Behind the headstock of a welding positioner sit a motor and a live current brush. They need a shell over top and sides against spatter and hands.

Taken from the headstock's axis and the back face of its housing:
- The housing is 280 mm wide, and its top is 140 mm above the axis. Its two upper corners are rounded to a radius of 40 mm. A rim of raw casting stands up to 4 mm behind the back face.
- A ledge of the housing lies 200 mm or more below the axis.
- A flat rear panel, which is screwed to the headstock, has its inner face 200 mm behind the back face. The shell is joined to that panel for good.
- Supply connector: M25, in the right side seen from behind, 140 mm below the axis and 72.5 mm behind the back face.
- Air must be able to enter from below.

Two per machine, 50 a year.

Top and two sides in one piece means a sheet bent to a U. I laser cut 3 mm S235, which stands knocks from jigs and welds readily to the rear panel. The panel holds the shell, so it needs no screw holes of its own.

Outside it is 280 mm wide and reaches 140 mm above the axis, flush with the housing's top and sides. The two upper corners are rolled to an inner radius of 24 mm, tighter than the housing's, and stand about 6 mm proud of them. It is 195 mm long: it meets the rear panel and stops 5 mm short of the machined face, which leaves 1 mm to the raw rim.

The sides end 194 mm below the axis, at least 6 mm above the ledge, and the underside stays open for air. A 25.5 mm hole in the right side takes the connector, cut while the sheet is flat.

CAD program (CadQuery, mm):

```python
"""Head hood. The origin is on the headstock's axis at the shell's mid-length, 102.5 mm behind the housing's back face; +Y is up, +Z points to the rear panel.
head_back and hood_front serve only to work out the shell's length."""

import cadquery as cq

iron_stock = 4

sheet_t = 3
head_r = 140
head_back = -70
head_box_y = -200
spacer_l = 200
hood_front, hood_low = head_back - iron_stock - 1, head_box_y + 6
hood_width = hood_front - head_back + spacer_l
hood_bend_r = 24  # inner radius
hood_plug_m, hood_plug_at = 25, (-140, -30)


def arch(half, r):
    """Block from the hood's low edge up to half, with its two upper corners rounded."""
    return (
        cq.Workplane("XY", origin=(0, hood_low, 0))
        .box(2 * half, half - hood_low, hood_width, centered=(True, False, True))
        .edges("|Z and >Y")
        .fillet(r)
    )


hood = arch(head_r, hood_bend_r + sheet_t).cut(arch(head_r - sheet_t, hood_bend_r))

plug_hole = (
    cq.Workplane("YZ", origin=(head_r - sheet_t - 1, 0, 0))
    .center(*hood_plug_at)
    .circle((hood_plug_m + 0.5) / 2)
    .extrude(sheet_t + 2)
)

result = hood.cut(plug_hole)
```
